- Joins a drone's splayed landing leg to the end of a level cross tube.
- Datum: x outward from the aircraft's middle, z from the cross tube's axis.
- The cross tube is 18 mm outside and ends at x = 118. A tank clip covers it up to x = 99.
- The leg is an 18 mm tube with a 0.8 mm wall. Its axis passes x = 138, z = -11, and runs outward and down at 23.5° from vertical. Its top end lies 22 mm above that point along the leg. It must be replaceable.
- The tank's roof is at z = -25, the deck at z = 41.8.
- In a hard landing the ground pushes up with 123 N, 172 mm outboard of that point: 21 N m.
- Wet with spray. Mass matters.
- 200 a year, one shape for all four corners.

21 N m must turn a corner within 59 mm, so I mill the bracket from 22 mm 6061-T6 plate; anodising protects it from the spray.

The leg's socket is 30 mm deep. A 4.5 mm cross hole takes its bolt, so a bent leg can be changed. The hole runs fore and aft, where it meets the leg at the neutral axis of the landing's bending. The cross tube gets all the length there is, from 99 to 118 mm, and is bonded. Both bores are 18.1 mm, and at least 2.9 mm of metal stays between them.

The solid block would carry idle metal in two places. A pocket outside the leg leaves 2 mm cheeks and a 2.4 mm wall round the socket. A 17 mm bore from below leaves 2.3 mm under the cross tube. The underside stays 1.7 mm above the tank.

The shape is symmetrical fore and aft, so it fits every corner.

CAD program (FreeCAD, mm):

```python
"""Leg bracket. Heights count from the ground: the cross tube's axis lies at z = 423."""

import math
import FreeCAD as App
import Part
from FreeCAD import Vector

CLEAR_M4 = 4.5
BOND = 0.1  # play of a tube in its socket, bonded or bolted
LEG_D = 18
LEG_SPLAY = 23.5
LEG_TOP_X, LEG_TOP_Z = 138, 412  # the leg's cross screw
LEG_SOCKET = (-8, 22)  # along the leg from its cross screw
BRACKET_T, BRACKET_IN, BRACKET_OUT, BRACKET_TOP = 22, 99, 158, 438
BRACKET_CHEEK, BRACKET_WEB, BRACKET_POCKET = 2, 11.5, (110, 17, 12)  # it is hollowed beside the leg, and under the cross tube (x, diameter, depth)
CROSS_Z = 423
CROSS_END = 118


def sin(degrees):
    return math.sin(math.radians(degrees))


def cos(degrees):
    return math.cos(math.radians(degrees))


def turned(point, degrees):
    return point[0] * cos(degrees) - point[1] * sin(degrees), point[0] * sin(degrees) + point[1] * cos(degrees)


def on_leg(x, z):
    """A point of the leg's front view, taken from its cross screw, as x and height."""
    u, h = turned((x, z), LEG_SPLAY)
    return LEG_TOP_X + u, LEG_TOP_Z + h


def bore(point, way, d, depth):
    """A flat-bottomed hole from a point along a direction."""
    return Part.makeCylinder(d / 2, depth, Vector(*point), Vector(*way))


def lead_in(point, way, d, size=0.4):
    """The chamfer at a hole's mouth."""
    return Part.makeCone(d / 2 + size, d / 2, size, Vector(*point), Vector(*way))


def across(corners, width):
    """Extrudes a side view with corners (x, z) or (x, z, radius) to both sides of y = 0."""
    points = [Vector(c[0], -width / 2, c[1]) for c in corners]
    solid = Part.Face(Part.makePolygon(points + points[:1])).extrude(Vector(0, width, 0))
    for c in corners:
        if len(c) > 2:
            middle = Vector(c[0], 0, c[1])
            solid = solid.makeFillet(c[2], [e for e in solid.Edges if e.CenterOfMass.distanceToPoint(middle) < 1e-4])
    return solid


BRACKET_HEEL, BRACKET_CHIN = on_leg(-12.5, LEG_SOCKET[0]), on_leg(13, LEG_SOCKET[0])


def bracket_outline():
    return [(BRACKET_IN, BRACKET_HEEL[1], 2), BRACKET_HEEL, (*BRACKET_CHIN, 1), (BRACKET_OUT, BRACKET_TOP, 1), (BRACKET_IN, BRACKET_TOP, 1)]


LEG_WAY = (-sin(LEG_SPLAY), 0, cos(LEG_SPLAY))
LEG_MOUTH = (on_leg(0, LEG_SOCKET[0])[0], 0, on_leg(0, LEG_SOCKET[0])[1])

bracket = across(bracket_outline(), BRACKET_T)
bracket = bracket.cut(bore(LEG_MOUTH, LEG_WAY, LEG_D + BOND, LEG_SOCKET[1] - LEG_SOCKET[0]))
bracket = bracket.cut(lead_in(LEG_MOUTH, LEG_WAY, LEG_D + BOND))
bracket = bracket.cut(bore((BRACKET_IN, 0, CROSS_Z), (1, 0, 0), LEG_D + BOND, CROSS_END - BRACKET_IN))
bracket = bracket.cut(lead_in((BRACKET_IN, 0, CROSS_Z), (1, 0, 0), LEG_D + BOND))
bracket = bracket.cut(bore((LEG_TOP_X, -BRACKET_T, LEG_TOP_Z), (0, 1, 0), CLEAR_M4, 2 * BRACKET_T))
bracket = bracket.cut(across([on_leg(x, z) for x, z in ((BRACKET_WEB, -20), (40, -20), (40, 40), (BRACKET_WEB, 40))], BRACKET_T - 2 * BRACKET_CHEEK))
bracket = bracket.cut(bore((BRACKET_POCKET[0], 0, BRACKET_HEEL[1]), (0, 0, 1), *BRACKET_POCKET[1:]))

result = bracket.removeSplitter()
Part.show(result)
```
